A track motor must come out of a crowded hull with its pinion still on, after two screws are undone. Design the piece between motor and motor plate. Distances start at the wheel's axle.

- The pinion's axis must stand 45 mm from the axle, accurately, for the gears to mesh.
- The motor is 45 mm across. Its face has a 22 x 2 mm boss and four M4 threads on a 35 mm circle.
- The motor plate offers a stop face at 26.5 mm between cheeks 64.1 mm apart, in a pocket 10.3 mm deep with 3.5 mm corner radii.
- In the stop face are two M4 threads, 50 mm apart and 5 mm from the motor's side. Their screws are reached from the hull's middle.
- The pinion starts 12 mm from the motor's face.
- Peak motor torque is 7.5 N m.
- Make eight a year.

Gear mesh depends on one distance, from the stop edge to the motor's pilot: 45 - 26.5 = 18.5 mm. I laser cut the 6061-T6 blank oversize, then mill outline and pilot bore in one set-up, so no second clamping disturbs it.

It is 10 mm thick, which fits the pocket with 0.3 mm of play and leaves 2 mm to the pinion. The motor's screws lie partly under the pinion's teeth and are therefore countersunk.

The edge at the stop is 64 mm wide, held sideways by the cheeks. Its corners are rounded to 4 mm to clear the pocket's 3.5. Two ears, 10 mm deep, take the long M4 screws from the hull's middle. At peak torque the gear pushes the pinion, 15 mm in pitch radius, sideways with 7.5 / 0.015 = 500 N, which the cheeks take, and away from the axle with 500 x tan 20° = 182 N. That push acts at the middle of the 12 mm wide teeth, 18 mm from the motor's face, and tilts the flange about its edge on the motor's side, 5 mm from the screws: 182 x 18 / (2 x 5) = 328 N in each. The sideways push, 3.5 mm off the stop, adds 500 x 3.5 / 50 = 35 N to one of them. Tightened to some 3 kN each, they keep the flange on its stop. Beyond the ears the flange narrows to 37 mm, just enough for the motor's screw heads.

CAD program (CadQuery, mm):

```python
"""Motor flange. Its two screws face the battery's hatch, through which a motor comes out with its flange and pinion."""

import cadquery as cq

CLEAR = {2: 2.4, 2.5: 2.9, 3: 3.4, 4: 4.5, 5: 5.5, 6: 6.6, 8: 8.4}
SINK = 2.24  # ISO 10642 head across, in screw diameters
MOTOR_PLATE_T = 10
FLANGE_X, FLANGE_W, FLANGE_EAR, FLANGE_SCREWS = 26.5, 64, 10, 50  # the track motor's flange butts on the motor plate
MODULE = 1.5
PINION_TEETH = 20
TRACK_TEETH = 40
MOTOR_BOSS = (22, 2)
MOTOR_PCD = 35
TRACK_CENTRES = MODULE * (PINION_TEETH + TRACK_TEETH) / 2

ear, body = FLANGE_X + FLANGE_EAR, 18.5
half = [(FLANGE_X, -FLANGE_W / 2), (ear, -FLANGE_W / 2), (ear, -body), (TRACK_CENTRES + body, -body)]

flange = (
    cq.Workplane("XY")
    .polyline(half + [(x, -y) for x, y in half[::-1]])
    .close()
    .extrude(MOTOR_PLATE_T)
    .edges("|Z exc (<X or >X)")
    .fillet(3)
    .edges("|Z and (<X or >X)")
    .fillet(4)
)

flange = (
    flange.copyWorkplane(cq.Workplane("XY", origin=(TRACK_CENTRES, 0, MOTOR_PLATE_T)))
    .hole(MOTOR_BOSS[0], MOTOR_PLATE_T)
    .polarArray(MOTOR_PCD / 2, 45, 360, 4)
    .cskHole(CLEAR[4], SINK * 4, 90, MOTOR_PLATE_T)
)

flange = (
    flange.copyWorkplane(cq.Workplane("YZ", origin=(ear, 0, MOTOR_PLATE_T / 2)))
    .pushPoints([(s * FLANGE_SCREWS / 2, 0) for s in (-1, 1)])
    .hole(CLEAR[4], FLANGE_EAR)
)

result = flange
```
